- Carries the induced currents in the rotor of a two-pole, 50 Hz induction motor that gives 0.02 N m at about 2,450 rpm.
- Datum: shaft axis and the lower face of the rotor's stack.
- Stack: 30 mm across, 20 mm high, with 18 closed slots. Each slot is pear-shaped, 14 mm² in area, from radius 7.8 to 14.4 mm, and twists by 20° over the height.
- Below: a 9 mm spacer on the shaft; a fixed bearing housing 5 mm under the stack.
- Above: an 8.6 mm spring on the shaft; a fixed bridge 5.3 mm over the stack.
- Round it: a stator bore of 30.6 mm.
- Yearly number: 200,000.

Twisted, closed slots can't take ready-made bars, so the cage is die cast through the stack in one shot, bars and end rings together. The alloy is aluminium A380. It conducts only a quarter as well as copper, and the bars fill nearly all of each 14 mm² slot to make up for it.

With 18 bars and two poles, each end ring carries 1/(2 sin 10°) = 2.9 times a bar's current, so the rings are larger in section than a bar. They reach from 5.5 to 14.7 mm in radius. The lower one is 4 mm high and stays 1 mm clear of the bearing housing; the upper one is 2.5 mm.

Their 11 mm bore clears spacer and spring by at least 1 mm. Outside they stay 0.3 mm within the stack, out of the air gap. Both rings are drafted to leave the die.

CAD program (CadQuery, mm):

```python
"""Rotor cage."""

from math import cos, radians, sin
import cadquery as cq

SHEET, SHEETS = 0.5, 40
ROTOR_D, END_RING_H = 30, 2.5
BARS, END_RING_BORE, LOWER_RING_H = 18, 11, 4
TOOTH_W, BAR_HEAD_R, BAR_ROOT_R = 1.5, 12.9, 8.5  # pear-shaped bars between parallel teeth: where their round ends are centred
SKEW = 360 / BARS  # from one end of the stack to the other
STACK = SHEET * SHEETS


def turned(*profile):
    """A solid of revolution about z, from (radius, z) points."""
    return cq.Workplane("XZ").polyline(profile).close().revolve(360, (0, 0, 0), (0, 1, 0))


def bar_plan(inset=0):
    flank = 180 / BARS
    head, root = (r * sin(radians(flank)) - TOOTH_W / 2 - inset for r in (BAR_HEAD_R, BAR_ROOT_R))
    x, y = cos(radians(90 + flank)), sin(radians(90 + flank))
    return (
        cq.Workplane("XY")
        .moveTo(BAR_HEAD_R + head * x, -head * y)
        .threePointArc((BAR_HEAD_R + head, 0), (BAR_HEAD_R + head * x, head * y))
        .lineTo(BAR_ROOT_R + root * x, root * y)
        .threePointArc((BAR_ROOT_R - root, 0), (BAR_ROOT_R + root * x, -root * y))
        .close()
    )


def skewed_bars():
    """The bars twist with the stack; their sides are smooth where the sheets leave small steps."""
    bar = bar_plan(0.05).twistExtrude(STACK, SKEW)
    return [bar.rotate((0, 0, 0), (0, 0, 1), 360 * k / BARS) for k in range(BARS)]


def end_ring(high):
    r, bore = ROTOR_D / 2 - 0.3, END_RING_BORE / 2
    return turned((bore, 0), (r, 0), (r - 0.1, high - 0.8), (r - 0.9, high), (bore + 0.4, high))


upper_ring = end_ring(END_RING_H).translate((0, 0, STACK))
lower_ring = end_ring(LOWER_RING_H).rotate((0, 0, 0), (1, 0, 0), 180)

cage = upper_ring.union(lower_ring)
for bar in skewed_bars():
    cage = cage.union(bar)

result = cage
```
